Datum for this wheel is the top of the servo's deck, z up, on the axis of a fixed pin. The pin stands on a tower 6.8 mm across at its foot, 6.6 mm at its top, z = 6.4. The wheel has to be driven low down beside the tower and hand its torque over above it.

- Driver: 11 teeth, module 0.3, shift +0.5, 8.7 mm away, full teeth from z = 1.35 to 3.75; reduction 47:11.
- Output: a 10-tooth pinion (module 0.4, shift +0.45) that runs on the tower's top. Its lowest 1.7 mm is turned down to 4.4 mm over the tips.
- Limits: another wheel's top face at z = 1.35; a 6.35 mm pinion 8.7 mm away from z = 3.75 up; a wheel's underside at z = 8.45.

It carries 0.26 N·m at stall, at about 1,100 rpm in grease. 30,000 a year are needed.

Drive comes in at the tower's foot and leaves above its top, so the wheel is a hat: teeth on the brim, a sleeve round the tower, and the pinion in the crown.

The 47 teeth of module 0.3 have a shift of −0.5, which balances the driver's and keeps 8.7 mm between axes. Stall puts 0.26 N·m / 7.05 mm = 37 N on a 1.7 mm face. Case-hardened steel gives those small teeth their wear life.

The sleeve is 9.2 mm outside and 7.4 mm inside. That clears the tower by 0.3 mm and the neighbouring pinion by 0.9 mm. The crown's underside is at z = 6.5, 0.1 mm above the tower, so the pinion's end takes the thrust and the hat does not rub.

The crown is 1.6 mm thick and broached to the pinion's stub teeth, which carry the torque. The whole part is turned from bar before broaching and hobbing.

The model, in CadQuery:

```python
"""Second wheel. Here z = 0 is the underside of its toothed brim, 1.7 mm above the deck; the sizes named _Z count from the deck."""

import math
import cadquery as cq

PINION_1, WHEEL_2 = (0.3, 11, 0.5), (0.3, 47, -0.5)
PINION_2 = (0.4, 10, 0.45)
PINION_3 = (0.5, 10, 0.45)
PRESSURE_ANGLE, TIP_CUT = 20, 0.1  # the pinions' tips are shortened by a tenth of the module, which leaves them a land
BACKLASH = {0.3: 0.03, 0.4: 0.02, 0.5: 0.015}  # off each gear, by module: least where it counts most at the horn
STUB_D = {PINION_1: 3.7, PINION_2: 4.4, PINION_3: 5.5}  # each pinion's end is turned down to stub teeth that key it in its wheel
STUB_PILOT = {PINION_1: 3.1, PINION_2: 3.7, PINION_3: 4.6}
STUB_PRESS = 0.015
WHEEL_2_Z, WHEEL_2_T, HAT_D, HAT_BORE, HAT_CEILING_Z, HAT_Z = 1.7, 1.7, 9.2, 7.4, 6.5, 8.1


def polar(r, degrees):
    return r * math.cos(math.radians(degrees)), r * math.sin(math.radians(degrees))


def tip_d(gear):
    module, teeth, shift = gear
    return module * (teeth + 2 + 2 * shift - (2 * TIP_CUT if shift > 0 else 0))


def root_d(gear):
    module, teeth, shift = gear
    return module * (teeth - 2.5 + 2 * shift)


def toothed(gear):
    """Involute teeth with round roots; the first tooth points along +x."""
    module, teeth, shift = gear
    involute = lambda a: math.tan(a) - a
    alpha = math.radians(PRESSURE_ANGLE)
    base, root, tip = module * teeth / 2 * math.cos(alpha), root_d(gear) / 2, tip_d(gear) / 2
    on_pitch = (math.pi / 2 + 2 * shift * math.tan(alpha) - BACKLASH[module] / module) / teeth + involute(alpha)
    half = lambda r: math.degrees(on_pitch - involute(math.acos(min(base / r, 1))))
    foot = root + module / 4
    radii, pitch = [foot + (tip - foot) * k / 4 for k in range(5)], 360 / teeth
    outline = cq.Workplane("XY")
    for k in range(teeth):
        mid = k * pitch
        outline = (
            outline.spline([polar(r, mid - half(r)) for r in radii])
            .threePointArc(polar(tip, mid), polar(tip, mid + half(tip)))
            .spline([polar(r, mid + half(r)) for r in reversed(radii)])
            .threePointArc(polar(root, mid + pitch / 2), polar(foot, mid + pitch - half(foot)))
        )
    return outline.close()


def stub_hole(pinion, depth):
    """The broached hole in a wheel, tight on the tips of its pinion's stub teeth."""
    tips = cq.Workplane("XY").circle((STUB_D[pinion] - STUB_PRESS) / 2).extrude(depth)
    pilot = cq.Workplane("XY").circle(STUB_PILOT[pinion] / 2).extrude(depth)
    return toothed(pinion).extrude(depth).intersect(tips).union(pilot)


wheel = (
    cq.Workplane("XY")
    .circle(HAT_D / 2)
    .extrude(HAT_Z - WHEEL_2_Z)
    .faces(">Z")
    .edges()
    .chamfer(0.3)
    .union(toothed(WHEEL_2).extrude(WHEEL_2_T))
    .cut(cq.Workplane("XY").circle(HAT_BORE / 2).extrude(HAT_CEILING_Z - WHEEL_2_Z))
    .cut(stub_hole(PINION_2, HAT_Z - WHEEL_2_Z))
)

result = wheel
```
